Carries the motor that turns a robot's base joint. Datum: the joint's upright axis, x toward the motor.

- Hangs on four posts with M5 threads at x ±19.3, y ±33.3 mm.
- Motor: 400 W, 60 mm square, pilot 50 mm, four M5 screws on a 70 mm circle, put in from the motor's side. Its shaft stands at x = 65.9 mm and must shift by at least 1 mm each way to tighten a belt.
- Belt pull at peak: 166 N. The motor has no fan and sits in a closed base, so its heat must leave through this part.
- A wire bundle of 14.4 mm runs along the axis and twists. The motor must come off without unthreading it.
- Round the bundle a plastic sleeve, 27 mm across, turns with the joint. It ends 4 mm below the posts.
- A cable bracket with two 3.4 mm holes sits at x = -39.5, y ±7 mm.
- Room: 80 mm round the axis, 130 mm toward the motor.

Heat and belt tension decide this plate. I take 8 mm 6061-T6, which conducts far better than steel and gives the M5 motor screws 8 mm of thread. A flat laser-cut piece needs no tooling; the threads follow in a drilling jig.

The 50.3 mm hole centres the motor on the plate, so motor and plate shift together. The four post holes are therefore slots 5.65 mm wide with 3 mm of travel, 1.5 mm each way.

Round the axis a 36 mm hole keeps the twisting wires off the metal. It clears the turning sleeve by 4.5 mm, and by 3 mm with the plate shifted 1.5 mm. A 16 mm gap leads from it to one edge. Once the plate is lowered clear of the sleeve, the 14.4 mm bundle slips out there, so the motor comes off with the wires in place. The gap's corners are rounded to 1.5 mm.

The outline is 84 mm wide at the posts and 62 mm at the motor. Two M3 threads near the edge away from the motor take the cable bracket.

CAD program (FreeCAD, mm):

```python
"""J1 motor plate."""

import math
import FreeCAD as App
import Part
from FreeCAD import Vector

Z = Vector(0, 0, 1)
CLEAR = {3: 3.4, 4: 4.5, 5: 5.5, 6: 6.6, 8: 9}
MOTOR_PILOT, MOTOR_PCD, MOTOR_SCREW = 50, 70, 5
POST_PCD, POST_SCREW = 77, 5
BELT_TEETH, BELT_DRIVEN, BELT_DRIVER = 95, 54, 48
BELT_PITCH = 3


def pitch_radius(teeth):
    return teeth * BELT_PITCH / (2 * math.pi)


def centres(teeth, driven, driver):
    """The distance of the two pulleys."""
    r1, r2 = pitch_radius(driven), pitch_radius(driver)
    free = teeth * BELT_PITCH - math.pi * (r1 + r2)
    return (free + math.sqrt(free ** 2 - 8 * (r1 - r2) ** 2)) / 4


TIE_REACH = 33
TIE_HOLES = 14
TIE_SCREW = 3
J1_BUNDLE = 6.5
HOLLOW_PLATE_HOLE = 36
thickness = 8


def polar(radius, angle, z=0):
    return Vector(radius * math.cos(math.radians(angle)), radius * math.sin(math.radians(angle)), z)


def drilled(point, d):
    """The tool for a hole through the plate."""
    return Part.makeCylinder(d / 2, thickness + 2, Vector(point.x, point.y, -1))


def slotted(point, d, travel):
    """The tool for a slot through the plate, with its travel along x."""
    r, h = d / 2, travel / 2
    p = Vector(point.x, point.y, -1)
    a, b = p + Vector(-h, -r, 0), p + Vector(h, -r, 0)
    c, e = p + Vector(h, r, 0), p + Vector(-h, r, 0)
    wire = Part.Wire([
        Part.LineSegment(a, b).toShape(),
        Part.Arc(b, p + Vector(h + r, 0, 0), c).toShape(),
        Part.LineSegment(c, e).toShape(),
        Part.Arc(e, p + Vector(-h - r, 0, 0), a).toShape(),
    ])
    return Part.Face(wire).extrude(Z * (thickness + 2))


def upright(shape):
    """The straight edges along z."""
    return [e for e in shape.Edges
            if abs(e.BoundBox.ZLength - thickness) < 0.01 and e.BoundBox.XLength < 0.01 and e.BoundBox.YLength < 0.01]


def mirrored(half, radius):
    """A plate from the half of its outline above the x axis, with rounded corners."""
    points = [Vector(x, -y, 0) for x, y in half] + [Vector(x, y, 0) for x, y in half[::-1]]
    plate = Part.Face(Part.makePolygon(points + points[:1])).extrude(Z * thickness)
    return plate.makeFillet(radius, upright(plate))


piece = mirrored([(-45, 14), (-29, 42), (30, 42), (44, 31), (97, 31)], 4)

# Its cable hole is open to one side, so that the motor comes off without unthreading the harness.
gap = 16
hole = drilled(Vector(0, 0, 0), HOLLOW_PLATE_HOLE)
hole.rotate(Vector(0, 0, 0), Z, -90)  # the seam lies in the gap
piece = piece.cut(hole)
piece = piece.cut(Part.makeBox(gap, 60, thickness + 2, Vector(-gap / 2, -60, -1)))
piece = piece.makeFillet(1.5, [e for e in upright(piece) if abs(abs(e.CenterOfMass.x) - gap / 2) < 0.01])

# The motor slides with its plate to tighten the belt.
motor_x = centres(BELT_TEETH, BELT_DRIVEN, BELT_DRIVER)
tools = [drilled(Vector(motor_x, 0, 0), MOTOR_PILOT + 0.3)]

# Four of six places on a hollow unit's back: the belt passes between them.
tools += [slotted(polar(POST_PCD / 2, angle), CLEAR[POST_SCREW] + 0.15, 3) for angle in (60, 120, 240, 300)]

# motor screws
tools += [drilled(Vector(motor_x, 0, 0) + polar(MOTOR_PCD / 2, 45 + 90 * k), MOTOR_SCREW) for k in range(4)]

# tie bracket screws
tools += [drilled(Vector(-J1_BUNDLE - TIE_REACH, s * TIE_HOLES / 2, 0), TIE_SCREW) for s in (-1, 1)]

result = piece.cut(tools)
Part.show(result)
```
